- Covers a humanoid's flat front plate and the speaker on it, and gives the robot its chest. Indoor use, occasional knocks.
- Datum: middle of the hip axes; x across, y up, z forward from the plate's outer face.
- Plate: 78 mm wide, 1.5 mm aluminium, with M2 threads at (±33.5, 81.5) and (±26, 14.5).
- Screw heads on the plate, to be cleared: 4 mm across and 1.6 mm high, at (±35.5, 24.5), (±7, 16), (−4, 53), (−4, 72), (13, 53) and (13, 72).
- Speaker: 28 mm across, centred at (0, 32), 5 mm high; its sound must get out. Two more 4 mm screw heads, on its ears at (13.9, 41.8) and (−13.9, 22.2), reach 4.1 mm above the plate.
- Head: turns above y 87.5.
- Hips: 19 mm discs turn at (±29, 0), and their brackets swing inward. Stay within 18 mm of the middle at y 0, narrowing to 16 mm at y −9.
- It carries nothing but itself.
- Volume: 500 a year.

A visible curved cover made every year justifies a mould, so this is grey ABS with a 1.8 mm wall, parted at its rim. The steep sides have 3° of draft.

The body runs from y 86, just under the head, to a tongue at y −9 that passes between the hips. A lower wing, 4.5 mm high, widens it to 87 mm and hides the plate's edges. The raised shield is 12 mm deep, which leaves 5.2 mm between speaker and roof.

Three pairs of slots, each 2 mm wide, open about 120 mm² in front of the speaker, a fifth of its face.

The four screws stand in wells with a 2.8 mm floor that rests on the plate. An M2×4 screw then enters the 1.5 mm sheet by 1.2 mm. That is little thread, but enough for a shell that carries no load, and the tip doesn't come out behind.

The part in CadQuery (millimetres):

```python
"""Chest shell."""

from math import radians, tan
import cadquery as cq

BOTH = (-1, 1)
M2_CLEAR = 2.3
DRAFT = 1.0
END_DRAFT = 3.0
SHELL_WALL = 1.8
CHEST_FOOT = [(37, 86), (38, 66), (36, 46), (31, 26), (23, 9.5), (13, -4), (0, -9)]
CHEST_SHIELD = [(32, 81), (32.5, 66), (31.5, 50), (27.5, 35), (20, 23.5), (10.5, 17.5), (0, 15.5)]
CHEST_WING = [(34, 79), (39.5, 77), (43.5, 13), (19, 8.8)]
CHEST_RIM, CHEST_WING_H, CHEST_DEPTH = 3.0, 4.5, 12.0
CHEST_SCREWS = [(s * x, z) for x, z in ((33.5, 81.5), (26.0, 14.5)) for s in BOTH]
CHEST_FLOOR, CHEST_WELL_D, CHEST_BOSS_D = 2.8, 4.4, 7.4
CHEST_SLOTS, CHEST_SLOT_W = [(8.4, 32.0, 11.5), (7.9, 27.6, 11.0), (6.0, 23.2, 9.0)], 2.0


def mirrored(*half):
    """The corners of a right half, followed by those of the left half."""
    return [*half, *((-x, y) for x, y in half[::-1] if x)]


def pegs(places, d, z_from, z_to, draft=DRAFT):
    """Drafted cylinders that are d across at z_from and widen toward z_to."""
    height = z_to - z_from
    peg = cq.Solid.makeCone(d / 2, d / 2 + height * tan(radians(draft)), height)
    return (
        cq.Workplane("XY", origin=(0, 0, z_from))
        .pushPoints(places)
        .eachpoint(lambda loc: peg.moved(loc), True)
    )


def chest_section(half, inset, z):
    """A U with a straight top, set in by inset."""
    points = [cq.Vector(x, y, z) for x, y in mirrored(*half)]
    parameters = list(range(len(points)))
    curve = cq.Edge.makeSpline(points, parameters=parameters)
    points = [
        p + curve.tangentAt(t, mode="parameter").cross(cq.Vector(0, 0, 1)) * inset
        for t, p in zip(parameters, points)
    ]
    for k in (0, -1):
        points[k] = cq.Vector(points[k].x, half[0][1] - inset, z)
    return cq.Wire.assembleEdges([
        cq.Edge.makeSpline(points, parameters=parameters),
        cq.Edge.makeLine(points[-1], points[0]),
    ])


def chest_form(inset):
    rim = CHEST_RIM - 0.7 * inset
    body = cq.Solid.makeLoft(
        [
            chest_section(CHEST_FOOT, inset, 0),
            chest_section(CHEST_FOOT, inset + rim * tan(radians(END_DRAFT)), rim),
            chest_section(CHEST_SHIELD, 0.6 * inset, CHEST_DEPTH - inset),
        ],
        True,
    )
    form = cq.Workplane(obj=body).faces(">Z").edges().fillet(4 - inset)
    wing = cq.Workplane("XY").polyline(mirrored(*CHEST_WING)[::-1]).close()
    if inset:
        wing = wing.offset2D(-inset, "intersection")
    return form.union(wing.extrude(CHEST_WING_H - inset, taper=END_DRAFT))


room = chest_form(SHELL_WALL).cut(pegs(CHEST_SCREWS, CHEST_BOSS_D, 0, CHEST_DEPTH))

screw_holes = cq.Workplane("XY").pushPoints(CHEST_SCREWS).circle(M2_CLEAR / 2).extrude(CHEST_FLOOR)

part = (
    chest_form(0)
    .cut(room)
    .cut(pegs(CHEST_SCREWS, CHEST_WELL_D, CHEST_FLOOR, CHEST_DEPTH + 1))
    .cut(screw_holes)
)
for x, y, length in CHEST_SLOTS:
    part = part.cut(
        cq.Workplane("XY", origin=(0, 0, CHEST_DEPTH))
        .pushPoints([(-x, y), (x, y)])
        .slot2D(length, CHEST_SLOT_W)
        .extrude(-SHELL_WALL - 0.5)
    )

result = part
```
